The frame of a hand winch carries the rope drum and, behind it, the crank shaft. It bolts to a davit pad. Positions are from the drum's axle at mid-width: x toward the crank, y to the rear, z up.

- Drum axle: a 3/8 in (9.525 mm) bolt, clamping an 83.2 mm long stack between the frame's inner faces.
- Crank shaft: two bronze bushes, 22.225 mm outside plus 0.05 mm for their press fit, at y 74.8, z −31.0. Gears run at this 81 mm distance.
- Pad: four 3/8 in or M10 bolts at x −16.25 and 8.75, y 2 and 102.
- Room: the drum fills a 66 mm radius about the axle. Its guard fills 71 mm, from x 18.6 to the wall on the crank's side, with a 6.5 mm rounded edge next to that wall. Two dimples on the guard reach past this wall's front and top edges and keep the guard from turning, so both edges lie 13 mm from the axle, 0.4 mm short of the dimples. The brake starts at x 50; the bushes' 3.2 mm flanges lie before it.
- Load: 4,450 N rope pull to the front, level to 70° up, anywhere from x −23 to 16. Under that pull the pinion also pushes the drum's gear up with 1.7 kN, at x 34.
- Outdoors, in rain.
- 3,000 a year.

Two bearing walls and a base make a U, so I bend it from one 5 mm S355 plate: laser cut flat, then two bends at 9 mm inside radius. That needs no welding and no casting pattern.

With the rope at x −23, the far wall takes 78% of the pull, 3.5 kN. On a 9.525 mm bolt in 5 mm plate that is 73 MPa. The wall on the crank's side takes more, since the pinion's push adds to the rope's: with the rope at x 16, pulling 70° up, it is 4.5 kN and 95 MPa. That is still far below the 355 MPa at which the plate yields.

The underside lies 81 mm below the axle, which leaves 5 mm between the 71 mm circle and the base. The pad bolts sit under the drum, clear of the guard, where 10 mm is left for an M10 head and washer of 8.4 mm. The outer faces are at 46.6 mm, so the bush flanges end at 49.8 mm, short of the brake.

Bending can't hold the gear centres. Axle and bush holes are therefore reamed in line through both walls afterwards. The axle holes are 9.6 mm, close on their bolt. The pad holes are 10.5 mm, free for either bolt size. Each wall also has a 7 mm notch in its top and rear edges. Zinc plating covers the outdoor use.

The model, in build123d:

```python
"""Frame. The origin is at mid-width, on the underside at the front edge; the drum's axle is at y 13, z 81."""

from math import cos, radians, sin
from build123d import *

WALL, FRAME_L, FRAME_H, FRAME_BEND = 5, 130, 94, 9
SPACER_L, GUARD_T = 82.2, 1
INNER_X = (SPACER_L + GUARD_T) / 2
OUTER_X = INNER_X + WALL
AXLE_INSET = 13  # from the walls' front and top edges
AXLE_Z = FRAME_H - AXLE_INSET
NOTCH_W, NOTCH_DEPTH, TOP_NOTCH_Y, REAR_NOTCH_Z = 7, 5, 104, 82
AXLE_HOLE = 9.6
FOOT_HOLE, FOOT_ROWS, FOOT_PITCH = 10.5, 25, 100  # four 3/8 in or M10 foundation bolts with washers, in reach between the drum's flanges
MODULE = 3
GEAR_TEETH = 40
PINION_TEETH = 14
CENTRES, SLOPE = MODULE * (GEAR_TEETH + PINION_TEETH) / 2, -22.5
INPUT_Y, INPUT_Z = AXLE_INSET + CENTRES * cos(radians(SLOPE)), AXLE_Z + CENTRES * sin(radians(SLOPE))
BUSH_D = 7 / 8 * IN
FAR_X, NEAR_X = -25.5, 18  # the faces that hold the rope; a 12.5 swaged ball, or the clamp on a 3/16 in rope, passes between flange and wall


def wall_outline():
    """A side wall: x along the frame, y up."""
    with BuildSketch() as wall:
        Rectangle(FRAME_L, FRAME_H, align=Align.MIN)
        with Locations(Location((TOP_NOTCH_Y, FRAME_H), 90), (FRAME_L, REAR_NOTCH_Z)):
            SlotOverall(2 * NOTCH_DEPTH, NOTCH_W, mode=Mode.SUBTRACT)
    return wall.sketch


WALL_HOLES = (((AXLE_INSET, AXLE_Z), AXLE_HOLE), ((INPUT_Y, INPUT_Z), BUSH_D))
FOOT_HOLES = [Pos((FAR_X + NEAR_X) / 2, FRAME_L / 2) * place for place in GridLocations(FOOT_ROWS, FOOT_PITCH, 2, 2)]

with BuildPart() as frame:
    with BuildSketch(Plane.XZ):
        with Locations((0, FRAME_H)):
            RectangleRounded(2 * OUTER_X, 2 * FRAME_H, FRAME_BEND + WALL)
            RectangleRounded(2 * INNER_X, 2 * (FRAME_H - WALL), FRAME_BEND, mode=Mode.SUBTRACT)
    extrude(amount=-FRAME_L)
    with BuildSketch(Plane.YZ):
        add(wall_outline())
        for centre, diameter in WALL_HOLES:
            with Locations(centre):
                Circle(diameter / 2, mode=Mode.SUBTRACT)
    extrude(amount=OUTER_X + 1, both=True, mode=Mode.INTERSECT)
    with Locations(FOOT_HOLES):
        Hole(FOOT_HOLE / 2)

result = frame.part
```
